Two fans blow warm air out of each flank of a drone's fuel cell housing, and the wall outside them must guard fingers, hold the fans and tie the nose and tail of the frame together. Measured from the point midway between the fans (mm; y along, z up), the 70 mm square fans are centred at y ±38, with M3 screws at y ±68.75, z ±30.75; frame blocks tapped M4 stand at y ±146 and ±184, z 25 and 40, under a deck at z 47.5 and above a lower plate whose top is at z 17.5 from y 164 outward. The housing's floor rests on the wall by 12 mm wide, 1 mm thick tongues with their underside at y ±40, z −48.5, each pressing down 120 N on landing, and on the right side an antenna foot needs M3 screws at z 26.5 and 40.5, 82 mm toward the nose; 400 walls are needed a year.

Guard, fan mount and frame tie all lie in one plane, so a flat laser-cut plate does the three jobs. I use 2 mm 6061-T6.

Three rings of 5.5 mm slots in front of each fan stop a finger and let the air out; 3 mm spokes join them. The ends reach to y ±191 for eight M4 screws. Their underside slopes up from y ±100 to ±164, so they pass above the lower plate, and the top stops 0.5 mm under the deck.

The floor's tongues sit in slots of 13 × 2 mm. The 2 mm strip below each slot carries 120 N over 13 mm: 130 N mm on 1.33 mm³, about 100 MPa, well under the 276 MPa yield.

The plate is symmetrical apart from the antenna foot's holes. I cut those in every plate, so one part turned end for end serves both flanks.

The part in CadQuery (millimetres):

```python
"""Side wall. Fan guard and spar in one. Lies flat: x down the aircraft's side (the brief's -z) from the point midway between the fans, y along it, toward the nose on the right side."""

import math
import cadquery as cq

CLEAR = {3: 3.4, 4: 4.5}  # clearance holes
PILLAR_H = 30
PILLAR_SCREW_Y = (146, 184)
PILLAR_SCREW_PITCH = 15
DECK_Z = 268
PLATE_R = 2.5
BOX = 200
BOX_Z = 172
TRAY_T = 1
SIDE_WALL_T = 2
TONGUE_SLOT = (2, 13)
GRILLE_RINGS, GRILLE_W, GRILLE_GAP = (15, 22.5, 30), 5.5, 3
SIDE_WALL_Z, SIDE_WALL_TOP = 170, 267.5
SIDE_EAR_Z, SIDE_EAR_END, SIDE_EAR_R, GUSSET_Y, GUSSET_Z = 238.5, 191, 8, 164, 212  # the side walls are the frame's spars
PAYLOAD_POSTS = (93, 40)
LINER_T = 0.5
END_H = DECK_Z - BOX_Z - TRAY_T - 2 * LINER_T
STACK_Z = DECK_Z - LINER_T - END_H / 2
FAN_Y = 38
FAN_PITCH = 61.5
MAST_Y = -82
MAST_FOOT_Z = 242
MAST_FOOT_SCREWS = (5, 19)


def four(x, y):
    return [(x, y), (-x, y), (-x, -y), (x, -y)]


def polar(r, angle):
    return cq.Vector(r * math.cos(math.radians(angle)), r * math.sin(math.radians(angle)))


PILLAR_SCREWS = [(y, z) for y in PILLAR_SCREW_Y for z in (PILLAR_SCREW_PITCH / 2, -PILLAR_SCREW_PITCH / 2)]
FAN_SCREWS = four(FAN_PITCH / 2, FAN_Y + FAN_PITCH / 2)  # down the wall, along it
PILLAR_Z = DECK_Z - PILLAR_H / 2
EAR_SCREWS = [(STACK_Z - PILLAR_Z + z, way * y) for way in (1, -1) for y, z in PILLAR_SCREWS]
FOOT_SCREWS = [(STACK_Z - MAST_FOOT_Z - z, -MAST_Y) for z in MAST_FOOT_SCREWS]

top, ear, gusset, floor, foot = (STACK_Z - z for z in (SIDE_WALL_TOP, SIDE_EAR_Z, GUSSET_Z, BOX_Z, SIDE_WALL_Z))
half = [(foot, BOX / 2), (gusset, BOX / 2), (ear, GUSSET_Y), (ear, SIDE_EAR_END), (top, SIDE_EAR_END)]
wall = (
    cq.Workplane("XY")
    .polyline(half + [(x, -y) for x, y in reversed(half)])
    .close()
    .extrude(SIDE_WALL_T)
    .edges("|Z")
    .edges(cq.selectors.BoxSelector((ear - 1, -GUSSET_Y - 1, -1), (gusset + 1, GUSSET_Y + 1, SIDE_WALL_T + 1)))
    .fillet(SIDE_EAR_R)
    .edges("|Z")
    .edges(">X or >Y or <Y")
    .fillet(PLATE_R)
)

# a quarter of a fan's grille: one round-ended arc slot per ring
quarter = cq.Workplane("XY")
for r in GRILLE_RINGS:
    spoke = math.degrees((GRILLE_W + GRILLE_GAP) / 2 / r)
    start, end = spoke, 90 - spoke
    inner, outer = r - GRILLE_W / 2, r + GRILLE_W / 2
    quarter = (
        quarter.moveTo(*polar(inner, start).toTuple()[:2])
        .threePointArc(polar(inner, 45), polar(inner, end))
        .threePointArc(polar(r, end) + polar(GRILLE_W / 2, end + 90), polar(outer, end))
        .threePointArc(polar(outer, 45), polar(outer, start))
        .threePointArc(polar(r, start) + polar(GRILLE_W / 2, start - 90), polar(inner, start))
        .close()
    )
quarter = quarter.extrude(SIDE_WALL_T)
for y in (FAN_Y, -FAN_Y):
    for k in range(4):
        wall = wall.cut(quarter.rotate((0, 0, 0), (0, 0, 1), 90 * k).translate((0, y, 0)))

tongue_slots = (
    cq.Workplane("XY")
    .pushPoints([(floor - TONGUE_SLOT[0] / 2, y) for y in (PAYLOAD_POSTS[1], -PAYLOAD_POSTS[1])])
    .rect(*TONGUE_SLOT)
    .extrude(SIDE_WALL_T)
)
ear_holes = cq.Workplane("XY").pushPoints(EAR_SCREWS).circle(CLEAR[4] / 2).extrude(SIDE_WALL_T)
small_holes = cq.Workplane("XY").pushPoints(FAN_SCREWS + FOOT_SCREWS).circle(CLEAR[3] / 2).extrude(SIDE_WALL_T)

result = wall.cut(tongue_slots).cut(ear_holes).cut(small_holes)
```
